- Props the outer part of a satellite's equipment deck against its central tube.
- The line between the two end pins is 560.8 mm long. Each end fitting has a shoulder 40 mm from its pin, and beyond it a plug of 16.9 mm diameter and 40 mm length that enters this part.
- Pull: 7.8 kN, when the satellite is lifted.
- Push: 6.0 kN, at the end of the apogee motor's burn, under 11 g.
- The pins leave the strut free to tilt in one plane. Each end is a flat tang, bolted against one side of its lug, so the load enters 7 mm beside the tube's axis. The lugs are of aluminium; their webs are 6 mm thick, at least 50 mm wide, and stand free for 16 mm up to the pin.
- Vacuum, with heat and cold in turn; low mass matters.
- Sixteen a year.

Buckling and pull both have to be covered, and a round tube does that with little mass. The plugs ask for a 17 mm bore, so stock tube of 20 by 1.5 mm leaves a nominal 0.05 mm a side for the adhesive. The bore of drawn tube strays by 0.1 mm or more, so an end in which the plug is tight is reamed to 17 mm, 42 mm deep.

As a pin-ended column over the full 561 mm it buckles at π² × 69,000 × 3,754 / 561² = 8.1 kN, a third more than the push. In the pull its 87 mm² see 89 MPa, about a third of the yield of 6061-T6. The bond round each plug carries 7,800 / (π × 17 × 40) = 3.7 MPa.

The 7 mm offset also bends the tube, across the plane in which it can tilt. In the pull that adds at most 7,800 × 7 / 375 = 146 MPa, which makes 235 MPa, just under the 240 MPa yield. Under the push the tube needs its lugs: if they were limp, the bending would grow to 510 MPa. A lug's web resists turning with 69,000 × 900 / 16 = 3.9 million N mm/rad. With half of that, to allow for the give of its seat, the bending at mid-length is 64 MPa, or 133 MPa together with the push itself. So the bolts must clamp the tangs tight against the lugs.

The tube is sawn square to 480.8 mm, the distance between the two shoulders. It has no holes, so nothing weakens the wall, and the fittings carry the pins.

The part in FreeCAD (millimetres):

```python
"""Strut."""

import math

import FreeCAD as App
import Part
from FreeCAD import Vector

TUBE_R = 476
DECK_Z = 1525
LUG_PIN = 22
STRUT_FOOT_Z, STRUT_HEAD_R, STRUT_D, STRUT_WALL = 1178, 960, 20, 1.5
STRUT_RING_LEG = 5
STRUT_FOOT_R = TUBE_R + STRUT_RING_LEG + LUG_PIN
STRUT_END_L = 40
STRUT_RUN, STRUT_RISE = STRUT_HEAD_R - STRUT_FOOT_R, DECK_Z - LUG_PIN - STRUT_FOOT_Z
STRUT_L = math.hypot(STRUT_RUN, STRUT_RISE)  # from pin to pin


def tube(d, wall_t, length):
    outer = Part.makeCylinder(d / 2, length)
    bore = Part.makeCylinder(d / 2 - wall_t, length + 2, Vector(0, 0, -1))
    return outer.cut(bore)


result = tube(STRUT_D, STRUT_WALL, STRUT_L - 2 * STRUT_END_L)
Part.show(result)
```
